Each of a drone's four arms holds a motor out from the body. Take the motor axis as origin, with x pointing outward along the arm. The motor bolts on with M2 screws on a 9, 12 or 13 mm circle. At the body, two plates clamp the root with M2 screws at (−62.8, 0.2), (−73.2, 1.6) and (−67.6, 6.9). The craft's centre line, where the opposite arm's root begins, passes 70.5 mm from the motor at 33 degrees off square to the arm. A soft damper is squeezed between the front and rear roots; the root's edge against it runs square to the centre line, 42.6 mm from the motor. A soft foot slides over the tip: its pocket takes a tongue 4.8 mm wide reaching x 15.6, and its 2 mm wide barb needs an edge to catch at x −6.3. The motor pulls up with 5 N, and a bad landing pushes up with 50 N. Two arms of each craft sit in mirrored positions. 8,000 a year, as light as possible; carbon fibre is not available.

Landing decides the section. At the clamp hole 62.8 mm from the motor, about 7.6 mm of width remains; in 3 mm sheet that gives 50 × 62.8 / (7.6 × 3² / 6) = 275 MPa. Aluminium 7075-T6 yields near 500, so the arm springs back. The shaft is 7.8 mm wide, and thrust bends it about 0.3 mm.

The arm is routed flat from sheet, with no countersinks or steps on either face. Turned over, the same piece therefore fits the mirrored positions. Tumbling breaks the edges before anodising.

Four 2.2 mm slots at 45 degrees span all the motor circles, round a 5 mm centre hole. A triangular window inboard of the motor has its straight edge at −6.3 for the foot's barb. The root spreads to take three 2.1 mm holes, close on their screws so that they fix the arm's angle, and a 4.4 mm slot lightens its inner end.

CAD program (FreeCAD, mm):

```python
"""Arm."""

import math
import FreeCAD as App
import Part
from FreeCAD import Vector

ARM_T = 3
M2_HOLE = 2.2
CLAMP_HOLE = 2.1  # close, so that the three screws of a root clock its arm


def reflected(corners):
    """The same corners on the other side of y = 0, in the reverse order."""
    return [(x, -y, r) for x, y, r in reversed(corners) if y]


WHEELBASE, MOTOR_Y = 180, 56
MOTOR_X = math.sqrt((WHEELBASE / 2) ** 2 - MOTOR_Y**2)
ARM_ANGLE = 33
POST = (10, 25)
OUTER_BOLT, INNER_BOLT = (17.7, 22), (8.2, 17.5)
SHAFT_W = 7.8
MOTOR_BORE = 5
MOTOR_CIRCLES = (9, 13)  # the slots span the standard 9, 12 and 13 mm motor patterns
ARM_TIP = [(5.4, 7.1, 1), (9, 4.1, 8), (12.6, 2.4, 3), (15.6, 2.4, 1.2)]  # ends in a straight tongue for the soft foot's pocket
MOTOR_PAD = [(-9.3, SHAFT_W / 2, 6), (-5.4, 7.1, 1), (0, 5, 11), *ARM_TIP]
INNER_WINDOW = [(-6.3, 2.3, 0.8), (-11, 0, 0.8), (-6.3, -2.3, 0.8)]
OUTER_WINDOW = [(6.1, 2.8, 0.8), (6.1, -2.8, 0.8), (13.1, 0, 0.8)]
ROOT_Y = 13.4  # the root's edge along the damper
SHOULDER_R = 2.2  # the outline's tightest hollow
ROOT_HEEL = [(14.5, ROOT_Y, SHOULDER_R), (17.3, 11.7, 0.4)]
ROOT = [(14.6, 26.6, 2.5), (12, 28.3, 3), (7.5, 28.3, 3), (0, 22, 2), (0, ROOT_Y, 0.5), *ROOT_HEEL]  # frame coordinates; left and right butt on the centre line
ROOT_SLOT, ROOT_SLOT_W = [(3.6, 17), (5.2, 21.6)], 4.4  # lightens the root's inner end
ROOT_SHOULDERS = (17.8, 19.8)  # frame x at which the shaft's two edges leave the root


def outline(corners):
    """A face with straight sides and rounded corners."""
    points = [Vector(x, y, 0) for x, y, r in corners]
    arcs = []
    for i, p in enumerate(points):
        r = corners[i][2]
        back = (points[i - 1] - p).normalize()
        ahead = (points[(i + 1) % len(points)] - p).normalize()
        half = back.getAngle(ahead) / 2
        reach = r / math.tan(half)
        middle = p + (back + ahead).normalize() * (r / math.sin(half) - r)
        arcs.append((p + back * reach, middle, p + ahead * reach))
    edges = []
    for i, arc in enumerate(arcs):
        edges.append(Part.LineSegment(arcs[i - 1][2], arc[0]).toShape())
        edges.append(Part.Arc(*arc).toShape())
    return Part.Face(Part.Wire(edges))


def about_x(half):
    """A +y half that runs toward +x, and its mirror image."""
    return half + reflected(half)


def on_arm(x, y):
    """A point of the frame's rear left quarter, in the arm's coordinates."""
    turn = App.Rotation(Vector(0, 0, 1), -ARM_ANGLE)
    p = turn.multVec(Vector(x - MOTOR_X, y - MOTOR_Y, 0))
    return p.x, p.y


def shaft_edge(x, side):
    """The point of one edge of the arm's shaft that lies at the frame's x."""
    a, y = math.radians(ARM_ANGLE), side * SHAFT_W / 2
    return (x - MOTOR_X + y * math.sin(a)) / math.cos(a), y


def slot_face(start, end, width):
    """A slot between the centres of its two round ends."""
    along = (end - start).normalize() * (width / 2)
    left = Vector(-along.y, along.x, 0)
    return Part.Face(Part.Wire([
        Part.LineSegment(start - left, end - left).toShape(),
        Part.Arc(end - left, end + along, end + left).toShape(),
        Part.LineSegment(end + left, start + left).toShape(),
        Part.Arc(start + left, start - along, start - left).toShape(),
    ]))


def motor_slots(width):
    inner, outer = (d / 2 for d in MOTOR_CIRCLES)
    slots = []
    for angle in (45, 135, 225, 315):
        a = math.radians(angle)
        out = Vector(math.cos(a), math.sin(a), 0)
        slots.append(slot_face(out * inner, out * outer, width))
    return slots


def root_holes():
    return [on_arm(*p) for p in (OUTER_BOLT, INNER_BOLT, POST)]


root = [(*on_arm(x, y), r) for x, y, r in ROOT]
rear, front = (shaft_edge(x, side) for x, side in zip(ROOT_SHOULDERS, (1, -1)))
slot = [Vector(*on_arm(*p), 0) for p in ROOT_SLOT]
# the edges and the holes' mouths are broken by tumbling, and drawn square
arm = outline([*about_x(MOTOR_PAD)[::-1], (*rear, SHOULDER_R), *root, (*front, SHOULDER_R)])
arm = arm.extrude(Vector(0, 0, ARM_T))
openings = [
    *motor_slots(M2_HOLE),
    outline(INNER_WINDOW),
    outline(OUTER_WINDOW),
    slot_face(slot[0], slot[1], ROOT_SLOT_W),
]
cutters = [Part.makeCylinder(MOTOR_BORE / 2, ARM_T)]
cutters += [face.extrude(Vector(0, 0, ARM_T)) for face in openings]
cutters += [Part.makeCylinder(CLAMP_HOLE / 2, ARM_T, Vector(x, y, 0)) for x, y in root_holes()]

result = arm.cut(cutters)
Part.show(result)
```
